A safety hook's gate is a steel channel that turns on a fixed boss. This piece is the hinge pin. It is fitted once and never taken out.

Measured from the mid-plane of the hook:
- The boss reaches 8.75 mm to each side, with an 11.5 mm bore.
- The gate's cheeks lie from 9 to 12.5 mm on each side. One has an 11.5 mm hole, the other a 10 mm hole.
- The pin turns with the gate. Fitting it must not squeeze the cheeks together, or the gate will not close on its springs.
- Worst load: 69 kN across the pin, shared equally by the two cheeks, held once.
- Rain, mud and cement dust.
- Yearly need: 60,000.

The 10 mm hole sets the weakest section: 34,500 N on 78.5 mm² is 440 MPa of shear. Plain low-carbon rivet steel would not hold that, and a harder alloy could split when the tail is spread. I take 23MnB4 wire, bought heat-treated to about 950 MPa, cold head it and zinc plate it.

The shank is 11.35 mm, for 0.15 mm of play in the boss. It ends in a shoulder against the inside of the far cheek. The tail is made 9.75 mm thick, to enter the 10 mm hole with 0.25 mm of play; setting swells it to fill the hole and forms a head 14.5 mm across and 3 mm high. That cheek alone is gripped. The 15.5 mm manufactured head stands 0.5 mm clear of the near cheek, so setting the tail cannot draw the cheeks together. A 0.3 mm chamfer on the shoulder leads the pin in. The manufactured head is stepped, with a 9 mm button on top.

CAD program (CadQuery, mm):

```python
"""Gate rivet."""

import math

import cadquery as cq

RUN_PLAY = 0.15
GATE_HOLE, GATE_TAIL = 11.5, 10
LEAD_IN = 0.3
CONE_D, CONE_TOP_D, CONE_H, BUTTON_D, BUTTON_H, GROOVE = 15.5, 12, 3.5, 9, 1.2, 0.5  # the gate rivet's stepped head
HEAD_PLAY = 0.5  # under that head, so that the rivet seats on its shoulder alone and setting cannot pinch the gate
DOME_RIM = 0.7
GATE_SET_HEAD = (14.5, 3)
GATE_T, GATE_INSIDE = 3.5, 18


def dome(d, h, z, side):
    """Gives the rim, middle and crown points of the arc of a low round head that stands on z."""
    rise = h - DOME_RIM
    radius = ((d / 2) ** 2 + rise**2) / (2 * rise)
    half = math.atan2(rise, d / 2)
    middle = (radius * math.sin(half), z + side * (h - radius * (1 - math.cos(half))))
    return (d / 2, z + side * DOME_RIM), middle, (0, z + side * h)


def make_rivet(hole, tail, inside, t, set_d, set_h, head_d, head_h, play):
    """A shouldered rivet as set: its head lies over one cheek, and the other cheek is gripped between shoulder and set head."""
    shank, face = (hole - RUN_PLAY) / 2, inside / 2 + t
    top = face + head_h
    set_rim, set_middle, set_crown = dome(set_d, set_h, -face, -1)
    button_rim, button_middle, button_crown = dome(BUTTON_D, BUTTON_H + GROOVE, top - GROOVE, 1)
    return (
        cq.Workplane("XZ")
        .moveTo(*set_crown)
        .threePointArc(set_middle, set_rim)
        .lineTo(set_d / 2, -face)
        .lineTo(tail / 2, -face)
        .lineTo(tail / 2, -inside / 2)
        .lineTo(shank - LEAD_IN, -inside / 2)
        .lineTo(shank, LEAD_IN - inside / 2)
        .lineTo(shank, face + play)
        .lineTo(head_d / 2, face + play)
        .lineTo(head_d / 2, face + DOME_RIM)
        .lineTo(CONE_TOP_D / 2, top)
        .lineTo(BUTTON_D / 2 + 2 * GROOVE, top)
        .lineTo(BUTTON_D / 2 + GROOVE, top - GROOVE)
        .lineTo(BUTTON_D / 2, top - GROOVE)
        .lineTo(*button_rim)
        .threePointArc(button_middle, button_crown)
        .close()
        .revolve(360, (0, 0, 0), (0, 1, 0))
    )


result = make_rivet(GATE_HOLE, GATE_TAIL, GATE_INSIDE, GATE_T, *GATE_SET_HEAD, CONE_D, CONE_H, HEAD_PLAY)
```
